We need a hinged cover for the terminal screws of a circuit breaker, two per breaker and 400,000 a year. It keeps fingers off a live screw.

All heights are measured down from the hinge axis:
- The hinge is a coiled spring pin, 1.62 mm in diameter before fitting, held fast in two lugs 8.4 mm apart. The lugs reach 2 mm ahead of the axis, 3 mm above it and 2.7 mm below. Their lower front edges have a 0.5 mm chamfer, for the cover to swing past. Between them, a radius of 2.3 mm round the axis is free.
- The case's front face lies 0.5 mm ahead of the axis.
- The screw's opening runs from 5 to 11.9 mm and is 7.6 mm wide.
- A groove from 15.3 to 18.7 mm has its floor level with the axis.
- A fingernail recess, 7.6 mm wide, runs from 17.7 to 20.7 mm. The case steps forward at 20.8 mm.

Neighbouring breakers stand at 18 mm pitch. The cover opens 115° and stays where it is left.

The hinge must hold by friction, so the material has to give a little round the pin. I use unfilled flame-retardant PA6, injection moulded, with a side pin forming the eye. The 1.58 mm bore is 0.04 mm smaller than the free pin, which makes the cover stay open or shut. The knuckle is 4 mm in diameter, so 1.2 mm of wall surrounds the bore. It is 8 mm long, with 0.2 mm free at each lug.

The plate is 17.8 mm wide and 1.3 mm thick. It runs from 3.2 to 14 mm below the hinge, which covers the screw's opening with at least 1.8 mm to spare. Starting at 3.2 mm lets it clear the lugs through the 115° swing.

A 7 mm wide tab runs on to 18.5 mm, so it overhangs the nail recess by 0.8 mm. Its underside is chamfered there for the nail. A small rib under the tab rests on the groove's floor and holds the plate 0.2 mm off the case.

The part in build123d (millimetres):

```python
"""Screw cover. Lies face up, with the hinge along X."""

from build123d import *

HALF = 9
LUG_GAP = 4.2
HINGE = Vector(-43.5, 43.3)
KNUCKLE = 2
FLAP_T = 1.3
FLAP_BORE = 1.58
CUT = Mode.SUBTRACT


def outline(*corners):
    """A polygon; a third number rounds that corner."""
    with BuildSketch() as sketch:
        Polygon(*[tuple(c)[:2] for c in corners], align=None)
        for x, y, radius in (c for c in corners if isinstance(c, tuple) and len(c) == 3):
            fillet(sketch.vertices().sort_by_distance((x, y))[0], radius)
    return sketch.sketch


def symmetric(*corners):
    """The corners, followed by their mirror image in X."""
    return [*corners, *[(-x, *rest) for x, *rest in corners[::-1]]]


def rect(x0, x1, y0, y1):
    return outline((x0, y0), (x1, y0), (x1, y1), (x0, y1))


def prism(sketch, z0, z1, taper=0):
    """A sketch extruded from z0 to z1; with a taper it narrows on the way."""
    solid = Solid.extrude(Pos(Z=z0) * sketch.face(), (0, 0, z1 - z0))
    return solid.draft(solid.faces().filter_by(Plane.XY, reverse=True), Plane((0, 0, z0), z_dir=(0, 0, z1 - z0)), taper) if taper else solid


def slab(sketch, z0, z1, taper=0, mode=Mode.ADD):
    add(prism(sketch, z0, z1, taper), mode=mode)


def hinge_eye():
    """Tight on its pin, so that the screw cover stays open or shut."""
    return Cylinder(FLAP_BORE / 2, 2 * HALF, rotation=(0, 90, 0), mode=Mode.PRIVATE)


tongue, plate, tab = LUG_GAP - 0.2, 29.3 - HINGE.Y, 24.8 - HINGE.Y
edge = [(tongue, 0), (tongue, -3.2), (8.9, -3.2, 0.4), (8.9, plate, 0.8), (3.5, plate), (3.5, tab)]
with BuildPart() as part:
    slab(outline(*symmetric(*edge)), KNUCKLE, KNUCKLE - FLAP_T)
    chamfer(part.edges().filter_by(Axis.X).sort_by_distance((0, tab, 0))[0], 0.5)  # a lip for the nail
    slab(rect(-3.5, 3.5, tab + 1.2, tab + 2.4), KNUCKLE - FLAP_T, 0)  # rests in the shoulder's groove
    slab(rect(-tongue, tongue, -KNUCKLE, 0), KNUCKLE, 0)
    Cylinder(KNUCKLE, 2 * tongue, rotation=(0, 90, 0))
    add(hinge_eye(), mode=CUT)

result = part.part
```
